Design the start button of a robot vacuum, one per machine and 100,000 a year. Heights run from the underside of its bezel, which is 3.1 thick and has a round-ended opening of 39 x 13.5; below it there is room for 42.2 x 16.7. A bridge under the middle, 2.2 down, ends the stroke after 1 mm. A coil spring 6 across stands on a floor 4.7 down and pushes the button up with 1.5 N. Through that floor a central hole of 3.6 leads to a tact switch, whose top is 13 down. A soft silicone cap, 3 thick under its socket, goes between button and switch. Two lamps sit 9 either side of centre, and their light must show. People should see at a glance that it's the power button, and may press it at either end.

Light has to come through, so the button is moulded in a translucent grey ABS, with a top skin of 1.4 over a hollow body.

The cap is 38.5 x 13, which leaves 0.25 all round in the bezel, and stands 0.3 proud of it. Under the bezel a flange of 41.6 x 16.1 keeps it captive. The flange is 1.2 thick, so its lower face has just the 1 mm to go to the bridge, which then takes a hard press instead of the switch.

A central stem, 3 across at its end, runs down through the spring and the hole. It ends 9.85 down, which leaves 0.15 between silicone cap and switch at rest. Its play in the hole lets the button tip when an end is pressed. The stem's root is rounded by 0.6.

A power symbol is moulded 0.25 deep into the top.

The part in FreeCAD (millimetres):

```python
"""Button. Moulded translucent, so that the lamps under it glow through.

z runs up from the floor on which the robot stands; the bezel's underside, the brief's datum, is at 57.2.
"""

import math
import FreeCAD as App
import Part
from FreeCAD import Vector

RIB = 1.2
DRAFT = 0.6  # degrees
LEAN = math.tan(math.radians(DRAFT))
THIN_ROUND = 0.6
PLAY = 0.2  # between mouldings that go together
BUTTON_LONG = 38.5
BUTTON_WIDE = 13
BUTTON_Z = 60.6
BEZEL_LONG = 42
BEZEL_WIDE = 16.5
BEZEL_UNDER = 57.2
BUTTON_STEM = 3.2
BUTTON_SKIN = 1.4
FLANGE_Z = 56
BUTTON_PLAY = 0.15
TIP_SOFT = 3
BOARD_THICK = 1.2
BOARD_Z = 38
BOARD_TOP = BOARD_Z + BOARD_THICK
TACT_HIGH = 5


def stadium(long, wide, z):
    r = wide / 2
    x = long / 2 - r
    return Part.Wire([
        Part.makeCircle(r, Vector(x, 0, z), Vector(0, 0, 1), -90, 90),
        Part.makeLine(Vector(x, r, z), Vector(-x, r, z)),
        Part.makeCircle(r, Vector(-x, 0, z), Vector(0, 0, 1), 90, 270),
        Part.makeLine(Vector(-x, -r, z), Vector(x, -r, z)),
    ])


def pad(long, wide, z0, z1):
    """Extrudes a stadium from z0 up to z1, narrowing toward z1."""
    inset = 2 * LEAN * (z1 - z0)
    return Part.makeLoft([stadium(long, wide, z0), stadium(long - inset, wide - inset, z1)], True, True)


def slab(long, wide, z0, z1):
    return Part.Face(stadium(long, wide, z0)).extrude(Vector(0, 0, z1 - z0))


def edges_at(shape, z):
    """The edges that lie level at height z."""
    return [e for e in shape.Edges if abs(e.CenterOfMass.z - z) < 0.01]


def post(d, z0, z1):
    """A drafted boss from its root at z0 down to diameter d at z1."""
    return Part.makeCone(d / 2, d / 2 + LEAN * (z0 - z1), z0 - z1, Vector(0, 0, z1))


TIP_Z = BOARD_TOP + TACT_HIGH + BUTTON_PLAY

inside = BUTTON_Z - BUTTON_SKIN
button = pad(BUTTON_LONG, BUTTON_WIDE, BEZEL_UNDER, BUTTON_Z)
button = button.makeFillet(0.4, edges_at(button, BUTTON_Z))
button = button.fuse(slab(BEZEL_LONG - 0.4, BEZEL_WIDE - 0.4, FLANGE_Z, BEZEL_UNDER)).removeSplitter()  # flange
button = button.cut(pad(BUTTON_LONG - 2 * RIB, BUTTON_WIDE - 2 * RIB, FLANGE_Z, inside))
button = button.fuse(post(BUTTON_STEM - PLAY, inside, TIP_Z + TIP_SOFT)).removeSplitter()  # stem
button = button.makeFillet(THIN_ROUND, edges_at(button, inside))

# moulded power symbol
floor = BUTTON_Z - 0.25
y_out = math.sqrt(4.9**2 - 1.4**2)
y_in = math.sqrt(4.2**2 - 1.4**2)
ring = Part.Wire([
    Part.Arc(Vector(-1.4, y_out, floor), Vector(0, -4.9, floor), Vector(1.4, y_out, floor)).toShape(),
    Part.makeLine(Vector(1.4, y_out, floor), Vector(1.4, y_in, floor)),
    Part.Arc(Vector(1.4, y_in, floor), Vector(0, -4.2, floor), Vector(-1.4, y_in, floor)).toShape(),
    Part.makeLine(Vector(-1.4, y_in, floor), Vector(-1.4, y_out, floor)),
])
button = button.cut(Part.Face(ring).extrude(Vector(0, 0, 0.25)))
button = button.cut(Part.makeBox(0.7, 5.7, 0.25, Vector(-0.35, -0.3, floor)))

result = button
Part.show(result)
```
